On top of a motor, a socket stands on the tongue of a circuit board, and both need a cover that survives rough handling. Measure from the midpoint between two M3 threads in the motor's top, which are 22.6 mm apart across it; x runs rearwards and z up. The tongue is 13.6 mm wide and 1.6 mm thick, centred at x = 3.4, and ends at z = 7.9.

The socket is 15.7 mm wide, runs from x = 4.3 to 14.2 and is 5.9 mm high. Its plug enters from the rear, and the latch above it needs a space 6 mm wide and 3.5 mm high. Plugging and pulling must not bend the tongue. No 1 mm wire may get inside. The cover can be 20 mm high and 45 mm wide, in 40 °C air on a warm motor; 5,000 a year.

A hollow shape with ribs and openings, 5,000 a year, points to injection moulding. PA6-GF30 stays stiff on a warm motor. The walls are 1.8 mm and the cover 11.3 mm high, with sloping ends.

Two ribs hang from the roof, one on each side of the tongue with about 0.2 mm of play, and take the plug's push and pull. The rear rib comes down to within about 0.4 mm of the socket, so it also shuts off the latch space behind the opening. That opening rises to the roof. It is 6.3 mm wide at the motor, and its draft narrows it to 6.15 mm at the socket's top and 6.05 mm under the roof. Starting at 6 mm, it would end at 5.75 mm, 0.25 mm less than the latch needs. The socket's own opening is 16.6 mm wide at the motor, leaving 0.45 mm a side there and 0.37 mm at the socket's top.

The screws sit in wells open to the sides, on seats 5 mm above the motor. Nylon creeps under a screw head, so the holes are 4.46 mm, to take pressed-in steel sleeves that carry the clamping force.

CAD program (FreeCAD, mm):

```python
"""Cable cover."""

import math
import FreeCAD as App
import Part
from FreeCAD import Vector

FRAME = 80
COVER_LENGTH = 12
HOUSING_X = COVER_LENGTH
HOUSING_LENGTH = 48.5
ADAPTER_X, ADAPTER_THICK = HOUSING_X + HOUSING_LENGTH, 5.3
MOTOR_X = ADAPTER_X + ADAPTER_THICK
BODY_DRAFT = 0.75
WINDOW_WIDTH = 16.6
BOARD_X = 97.4
BOARD_THICK = 1.6
SOCKET = (15.7, 7.4, 9.9)
SOCKET_R = 37.9
SOCKET_PLAY = 0.3
HOOD_X, HOOD_FRONT, HOOD_REAR, HOOD_WIDTH, HOOD_HEIGHT = 94.7, -12.2, 13.8, 29, 11.3
HOOD_FRONT_HEIGHT, HOOD_TOP_FRONT, HOOD_TOP_REAR, HOOD_SHOULDER, HOOD_TOP_WIDTH = 5.4, -5.7, 10.6, 8.6, 21
HOOD_SCREW, HOOD_RECESS_D, HOOD_SEAT, HOOD_EDGE = 11.3, 6.6, 5, 0.5
HOOD_WALL, HOOD_DRAFT, HOOD_WELL_WALL = 1.8, 1.5, 1.3
HOOD_RIB, HOOD_RIB_START, HOOD_RIB_DRAFT, TONGUE_PLAY = 1.3, 2.5, 0.75, 0.2
LATCH_ROOM = 6.3  # wide at the motor, so that the draft leaves the latch its 6; open up to the roof, 3.7 over the socket
LIMITER, LIMITER_GRIP = (3.3, 4.5), 0.04  # steel sleeves take the screws' force


def lean(height, angle):
    """How far a drafted wall moves over its height."""
    return height * math.tan(math.radians(angle))


HOOD_TOP = FRAME / 2 - lean(HOOD_X - MOTOR_X, BODY_DRAFT)
HOOD_SCREWS = [(0, way * HOOD_SCREW) for way in (1, -1)]


def along_x(points, x, length):
    """A polygon of (y, z) points, extruded along x."""
    corners = [Vector(x, y, z) for y, z in points]
    return Part.Face(Part.makePolygon(corners + corners[:1])).extrude(Vector(length, 0, 0))


def along_y(points, y, length):
    """A polygon of (x, z) points, extruded along y."""
    corners = [Vector(x, y, z) for x, z in points]
    return Part.Face(Part.makePolygon(corners + corners[:1])).extrude(Vector(0, length, 0))


def drafted(width, height, draft, centre=0, bottom=0):
    """The section of a drafted wall or opening; a positive draft widens it upwards."""
    low, high = width / 2, width / 2 + lean(height, draft)
    return [(centre - low, bottom), (centre + low, bottom),
            (centre + high, bottom + height), (centre - high, bottom + height)]


def hood_block(wall, bottom=0):
    """The cable cover's outer shape, or with a wall the room inside it."""
    top, half, side_lean = HOOD_HEIGHT - wall, HOOD_WIDTH / 2 - wall, lean(HOOD_SHOULDER, HOOD_DRAFT)
    side = [(HOOD_FRONT + wall, bottom), (HOOD_REAR - wall, bottom), (HOOD_TOP_REAR - 0.75 * wall, top), (HOOD_TOP_FRONT + 0.4 * wall, top),
            (HOOD_FRONT + wall + lean(HOOD_FRONT_HEIGHT, 3 * HOOD_DRAFT), HOOD_FRONT_HEIGHT - 0.4 * wall)]
    end = [(half, bottom), (half - side_lean, HOOD_SHOULDER - 0.5 * wall), (HOOD_TOP_WIDTH / 2 - 0.3 * wall, top)]
    end += [(-y, z) for y, z in end[::-1]]
    block = along_y(side, -HOOD_WIDTH, 2 * HOOD_WIDTH).common(along_x(end, -HOOD_WIDTH, 2 * HOOD_WIDTH))
    return block.removeSplitter()


def hood_wells(d, start, draft):
    """The two screw wells, open to the sides."""
    well = Part.makeCone(d / 2, d / 2 + lean(HOOD_HEIGHT, draft), HOOD_HEIGHT,
                         Vector(0, -HOOD_SCREW, start), Vector(0, 0, 1), 180)
    well = well.fuse(along_y(drafted(d, HOOD_HEIGHT, draft, 0, start), -HOOD_SCREW - 10, 10)).removeSplitter()
    return well.fuse(well.rotated(Vector(0, 0, 0), Vector(0, 0, 1), 180))


def hood_skin():
    skin = hood_block(0)
    skin = skin.makeFillet(HOOD_EDGE, [e for e in skin.Edges if e.CenterOfMass.z > 0.1])
    return skin.cut(hood_wells(HOOD_RECESS_D - 0.3, HOOD_SEAT, HOOD_DRAFT))


SOCKET_TOP = SOCKET_R + SOCKET[1] + SOCKET_PLAY - (HOOD_TOP - lean(HOOD_REAR, BODY_DRAFT))
TONGUE_X = BOARD_X + BOARD_THICK / 2 - HOOD_X - lean(SOCKET_TOP, BODY_DRAFT)

room = hood_block(HOOD_WALL)
room = room.cut(hood_wells(HOOD_RECESS_D + 2 * HOOD_WELL_WALL, 0, 1))
for way in (1, -1):  # a rib on each side of the socket
    rib = drafted(HOOD_RIB, HOOD_HEIGHT, HOOD_RIB_DRAFT, way * (WINDOW_WIDTH + HOOD_RIB) / 2)
    room = room.cut(along_x(rib, HOOD_RIB_START, HOOD_REAR))
for way in (1, -1):  # two ribs under the roof hold the board's tongue against the plug's push and pull
    rib = drafted(HOOD_RIB, HOOD_HEIGHT, HOOD_RIB_DRAFT,
                  TONGUE_X + way * (BOARD_THICK + 2 * TONGUE_PLAY + HOOD_RIB) / 2, SOCKET_TOP)
    room = room.cut(along_y(rib, -(WINDOW_WIDTH + HOOD_RIB) / 2, WINDOW_WIDTH + HOOD_RIB))
room = room.removeSplitter()

cover = hood_skin().cut(room).removeSplitter()
for width, height in ((WINDOW_WIDTH, SOCKET_TOP), (LATCH_ROOM, HOOD_HEIGHT - HOOD_WALL)):  # the openings for the socket and for the plug's latch
    cover = cover.cut(along_x(drafted(width, height, -HOOD_RIB_DRAFT), HOOD_REAR - 6, 8)).removeSplitter()
for x, y in HOOD_SCREWS:
    cover = cover.cut(Part.makeCylinder((LIMITER[1] - LIMITER_GRIP) / 2, HOOD_HEIGHT + 2, Vector(x, y, -1)))

result = cover.removeSplitter()
Part.show(result)
```
